A robot's tilting head needs its main body: it swings in the wrist's fork and turns a drive through a right angle. Datum: the wrist centre; y along the bend axis, x toward the tool.

- At y = -24: a disc with a 44 mm spigot, 2 mm high, and twelve M4 screws on 57 mm. Their heads bear inside your part on a steel ring 64 mm across.
- At y = 30: a trunnion with a 65 mm spigot, 5 mm long, and eight M3 on 71 mm.
- At x = 112: the flange reducer's carrier, 106 mm square, with an 82 mm spigot and eight M4 at radius 56. A 4 mm dowel, 47 mm above the centre, clocks it.
- Inside: two mitre gears, 27 mm across, meet at the centre in grease. The forward shaft has a 32 x 10 mm bearing at x = 34 to 44, and a 40 mm flange at x = 104.5.

The fork's faces are at y = -29 and 35; its cheeks end in a round of 64 mm radius about the bend axis, and run back from there 64 mm above and below it. The head swings 115 degrees each way. To set its zero, a 6 mm pin goes through the cheek at y = 35 into your part, 51.7 mm forward of the bend axis and 21.4 mm above it. Peak torque is 204 N m. Build 300 a year, light.

Between the fork's faces the body can be only 54 mm wide, but its front must carry a 106 mm square. So it starts as a rounded block of 45 mm radius and flares out beyond x = 84, clear of the fork's cheeks. That shape is sand-cast in A356-T6, milled from three sides, drilled and tapped from the top for the grease hole, tumbled and painted.

One 65 mm bore from the trunnion's side does three things: it centres the trunnion, makes the gears' room, and lets a key reach the twelve M4 screws. It stops at y = -19, which leaves a 5 mm floor under the steel ring. About 12 mm of wall remains round it for the M3 threads.

From the front, a stepped bore of 44, 34 and 32 mm takes the shaft's flange, the shaft and its bearing. It is cut in one line with the 82 mm pilot, so the bearing and the reducer's carrier share an axis.

A plugged M10 x 1 hole on top is for the gears' grease.

CAD program (build123d, mm):

```python
"""Tilt housing."""

import functools
import math
from typing import NamedTuple
from build123d import *

class Holes(NamedTuple):
    """Holes made from the side `way`, from a face at `at`. kind: drill, ream, tap, or sink (flat bottom). over: metal above that face.
    swing: the angle and the centre about which they are turned in plan."""
    way: str
    at: float
    spots: list
    d: float
    depth: float
    kind: str = "drill"
    through: bool = False
    over: float = 0
    fine: float = 0
    swing: tuple = (0, (0, 0))

    @property
    def pitch(self):
        return self.fine or SCREW_SIZES[self.d].pitch

    @property
    def drilled(self):
        return self.depth + (3 * self.pitch if self.kind == "tap" and not self.through else 0)

    @property
    def places(self):
        angle, centre = self.swing
        return [Pos(centre) * Rot(0, 0, angle) * facing(self.way, self.at, spot).location for spot in self.spots]


class Seat(NamedTuple):
    """A round bore or face, cut from the side `way` between the levels top and floor. lead: chamfer at its mouth. island: what stays in its middle."""
    way: str
    spot: tuple
    d: float
    top: float
    floor: float
    lead: float = 0
    island: float = 0


class Flat(NamedTuple):
    """A face or pocket with an outline of (a, b, radius) corners, cut from the side `way` between the levels top and floor."""
    way: str
    corners: list
    top: float
    floor: float


class Screw(NamedTuple):
    pitch: float
    head: float
    key: float
    hole: float
    sink: float


class StrainWave(NamedTuple):
    """Hollow strain wave unit: z = 0 is the seat of the flange, the output face lies at z = face, the input end at z = -end."""
    size: int
    od: float
    flange: float
    body: float
    back: float
    face: float
    end: float
    output: float
    shaft: float
    bore: float
    input: float
    case_spots: list
    case_screw: float
    output_spots: list
    output_screw: float
    input_spots: list
    input_screw: float
    grams: tuple


def polar(radius, angle, centre=(0, 0)):
    return centre[0] + radius * math.cos(math.radians(angle)), centre[1] + radius * math.sin(math.radians(angle))


def circle_of(pcd, count, start=0, centre=(0, 0)):
    return [polar(pcd / 2, start + 360 * k / count, centre) for k in range(count)]


def shifted(spots, centre):
    return [(centre[0] + a, centre[1] + b, *rest) for a, b, *rest in spots]


def oblong(a0, a1, b0, b1, radius=0):
    return [(a0, b0, radius), (a1, b0, radius), (a1, b1, radius), (a0, b1, radius)]


def square(size, radius=0, centre=(0, 0)):
    return shifted(oblong(-size / 2, size / 2, -size / 2, size / 2, radius), centre)


ZERO_PIN = 6  # one pin sets the zero of each axis: it goes through a reamed hole in one link into the next
CENTRE = (0, 0)
STOCK = 3  # on the machined faces of castings
SCREW_SIZES = {3: Screw(0.5, 5.5, 2.5, 3.4, 6.5), 4: Screw(0.7, 7, 3, 4.5, 8), 5: Screw(0.8, 8.5, 4, 5.5, 10), 6: Screw(1, 10, 5, 6.6, 11),
               8: Screw(1.25, 13, 6, 9, 15), 10: Screw(1.5, 16, 8, 11, 18), 12: Screw(1.75, 18, 10, 13.5, 20)}  # ISO 4762, ISO 273
WAVE_25 = StrainWave(25, 115, 9, 90, 27.5, 21, 33.5, 76, 35, 29, 42, circle_of(102, 12, 7.5), 4, circle_of(57, 12, 15), 4, circle_of(35.5, 6), 3, (1428, 420, 200))
BEARING_6201 = (12, 32, 10)
PLUG_THREAD = 10
PLUG_PITCH = 1
J5_SEAT = -47
J5_ZERO = (56, 22.5)  # radius and angle, about the bend axis, of the zero pin's hole in the trunnion's side
J5_FACE, DUST_DISC_SHEET, TILT_PILOT_SIZE = J5_SEAT + WAVE_25.face, 2, 44
TILT_SIDES, TILT_RADIUS, TILT_FRONT, TILT_FLOOR = (J5_FACE + DUST_DISC_SHEET, 30), 45, 112, -19
TILT_FLARE = [(84, 25, 43, 14), (102, 52.5, 52.5, 34), (TILT_FRONT + STOCK + 2, 53, 53, 34)]  # x, half width, half height, corner
NOSE_SPIGOT = (82, 3)
NOSE_SPOTS = [polar(56, corner + turn) for corner in (45, 135, 225, 315) for turn in (-10, 10)]
TRUNNION_SPIGOT = 65
TRUNNION_SPOTS = circle_of(71, 8, 22.5)
TILT_NEAR_FACE = Flat("-Y", oblong(-60, 91, -60, 60, 8), -38, TILT_SIDES[0])
TILT_FAR_FACE = Flat("+Y", TILT_NEAR_FACE.corners, 38, TILT_SIDES[1])
TILT_PILOT = Seat("-Y", CENTRE, TILT_PILOT_SIZE, TILT_SIDES[0], TILT_SIDES[0] + 2.5, 0.5)
TILT_GEAR_ROOM = Seat("+Y", CENTRE, TRUNNION_SPIGOT, TILT_SIDES[1], TILT_FLOOR, 0.5)
TILT_FRONT_FACE = Flat("+X", square(124), TILT_FRONT + STOCK + 2, TILT_FRONT)
TILT_NOSE_PILOT = Seat("+X", CENTRE, NOSE_SPIGOT[0], TILT_FRONT, TILT_FRONT - 4, 0.5)
TILT_SHAFT_ROOM = Seat("+X", CENTRE, 44, TILT_NOSE_PILOT.floor, 97)
TILT_SHAFT_WAY = Seat("+X", CENTRE, 34, TILT_SHAFT_ROOM.floor, 47)
TILT_BEARING_BORE = Seat("+X", CENTRE, BEARING_6201[1], TILT_SHAFT_WAY.floor, 20, 0.5)
TILT_OUTPUT_HOLES = Holes("-Y", TILT_SIDES[0], WAVE_25.output_spots, 4.5, TILT_FLOOR - TILT_SIDES[0] + STOCK, through=True)
TILT_TRUNNION_TAPS = Holes("+Y", TILT_SIDES[1], TRUNNION_SPOTS, 3, 9.5, "tap")
TILT_NOSE_TAPS = Holes("+X", TILT_FRONT, NOSE_SPOTS, 4, 8, "tap")
TILT_DOWEL_HOLE = Holes("+X", TILT_FRONT, [(0, 47)], 4, 7, "ream")  # for the dowel that clocks the nose, which is the flange reducer's carrier
TILT_ZERO_HOLE = Holes("+Y", TILT_SIDES[1], [polar(*J5_ZERO)], ZERO_PIN, 8, "ream")
TILT_PLUG_TAP = Holes("+Z", TILT_RADIUS - 1, [(0, 4)], PLUG_THREAD, TILT_RADIUS - TRUNNION_SPIGOT / 2, "tap", True, over=1, fine=PLUG_PITCH)  # for the mitre gears' grease
WAYS = {sign + name: Vector(*way) * (1 if sign == "+" else -1) for name, way in (("X", (1, 0, 0)), ("Y", (0, 1, 0)), ("Z", (0, 0, 1))) for sign in "+-"}


def across(axis, at):
    """The plane square to an axis, whose sketch coordinates are the two others: (y, z), (x, z) or (x, y)."""
    return {"X": Plane.YZ.offset(at), "Y": Plane.XZ.offset(-at), "Z": Plane.XY.offset(at)}[axis[-1]]


def facing(way, at, spot=CENTRE):
    """The plane at a spot that looks along `way`."""
    plane = across(way, at)
    return Plane(plane.from_local_coords(tuple(spot)), plane.x_dir, WAYS[way])


def inset_corners(corners, inset):
    """Corners, given anticlockwise, with every edge moved in by inset (one number, or one for the edge after each corner)."""
    insets = inset if isinstance(inset, list) else [inset] * len(corners)
    points = [Vector(a, b) for a, b, _ in corners]
    ways = [(q - p).normalized() for p, q in zip(points, points[1:] + points[:1])]
    moved = []
    for k, (_, _, radius) in enumerate(corners):
        turn = ways[k - 1].cross(ways[k]).Z
        point = points[k] + (ways[k] * insets[k - 1] - ways[k - 1] * insets[k]) / turn
        moved.append((point.X, point.Y, radius and max(radius - math.copysign(1, turn) * (insets[k - 1] + insets[k]) / 2, 1)))
    return moved


def contour(corners, inset=0):
    """A polygon with rounded corners."""
    corners = inset_corners(corners, inset) if inset else corners
    points, bends, edges = [Vector(a, b) for a, b, _ in corners], [], []
    for k, (point, (_, _, radius)) in enumerate(zip(points, corners)):
        back, on = (points[k - 1] - point).normalized(), (points[(k + 1) % len(points)] - point).normalized()
        half = math.radians(back.get_angle(on)) / 2
        leg = radius / math.tan(half)
        bends.append((point + back * leg, radius and point + (back + on).normalized() * (radius / math.sin(half) - radius), point + on * leg))
    for (start, middle, end), following, (_, _, radius) in zip(bends, bends[1:] + bends[:1], corners):
        if radius:
            edges.append(Edge.make_three_point_arc(start, middle, end))
        if (end - following[0]).length > 1e-6:
            edges.append(Edge.make_line(end, following[0]))
    return Face(Wire(edges))


def wrapped(circles, inset=0):
    """The outline of a band round (a, b, radius) circles, given anticlockwise."""
    circles, runs, edges = [(Vector(a, b), radius - inset) for a, b, radius in circles], [], []
    for (p, r), (q, s) in zip(circles, circles[1:] + circles[:1]):
        out = (q - p).normalized().rotate(Axis.Z, -math.degrees(math.acos((r - s) / (q - p).length)))
        runs.append((p + out * r, q + out * s))
    for before, run in zip(runs[-1:] + runs, runs):
        edges += [Edge.make_tangent_arc(before[1], before[1] - before[0], run[0]), Edge.make_line(*run)]
    return Face(Wire(edges))


def drafted(axis, corners, levels, mode=Mode.ADD, shape=contour):
    """Lofts an outline through (level, inset) pairs along an axis."""
    return loft([across(axis, at) * shape(corners, inset) for at, inset in levels], ruled=True, mode=mode)


def prism(axis, corners, start, end, mode=Mode.ADD, shape=contour):
    return extrude(across(axis, start) * shape(corners), end - start, dir=WAYS["+" + axis[-1]], mode=mode)


def turned(profile, plane=Plane.XY, mode=Mode.ADD):
    """Revolves (radius, height) or (radius, height, fillet) points about the plane's normal."""
    section = Plane.XZ * contour([(*point, 0)[:3] for point in profile])
    return revolve(plane * section, Axis(plane.origin, plane.z_dir), mode=mode)


def cut(*features):
    """Machines Holes, Seats and Flats into the part that is being built."""
    for feature in features:
        if isinstance(feature, Flat):
            prism(feature.way, feature.corners, feature.floor, feature.top + (1 if feature.way[0] == "+" else -1), Mode.SUBTRACT)
        elif isinstance(feature, Seat):
            r, depth, lead = feature.d / 2, abs(feature.top - feature.floor), feature.lead
            mouth = [(r, -lead), (r + lead, 0), (r + lead, 0.5)] if lead else [(r, 0.5)]
            turned([(feature.island / 2, -depth), (r, -depth), *mouth, (feature.island / 2, 0.5)], facing(feature.way, feature.top, feature.spot), Mode.SUBTRACT)
        else:
            r, core = feature.d / 2, (feature.d - feature.pitch) / 2 if feature.drilled > feature.depth else 0
            floor = [(0, -feature.drilled), (core, -feature.drilled), (core, -feature.depth)] if core else [(0, -feature.depth)]
            tool = turned([*floor, (r, -feature.depth), (r, feature.over + 0.5), (0, feature.over + 0.5)], mode=Mode.PRIVATE)
            add([place * tool for place in feature.places], mode=Mode.SUBTRACT)


@functools.cache
def tilt_body():
    near, far = TILT_SIDES[0] - STOCK, TILT_SIDES[1] + STOCK
    with BuildPart() as body:
        drafted("Y", [(0, 0, TILT_RADIUS), (88, -36, 7), (88, 36, 7)], [(near, 1), (0, 0), (far, 1)], shape=wrapped)
        loft([across("X", x) * contour([(0, -h - 0.8, 0), (w, -h, r), (w, h, r), (0, h + 0.8, 0), (-w, h, r), (-w, -h, r)]) for x, w, h, r in TILT_FLARE], ruled=True)
    return body.part


with BuildPart() as tilt:
    add(tilt_body())
    cut(TILT_NEAR_FACE, TILT_PILOT, TILT_OUTPUT_HOLES, TILT_FAR_FACE, TILT_GEAR_ROOM, TILT_TRUNNION_TAPS, TILT_ZERO_HOLE, TILT_PLUG_TAP)
    cut(TILT_FRONT_FACE, TILT_NOSE_PILOT, TILT_SHAFT_ROOM, TILT_SHAFT_WAY, TILT_BEARING_BORE, TILT_NOSE_TAPS, TILT_DOWEL_HOLE)

result = tilt.part
```
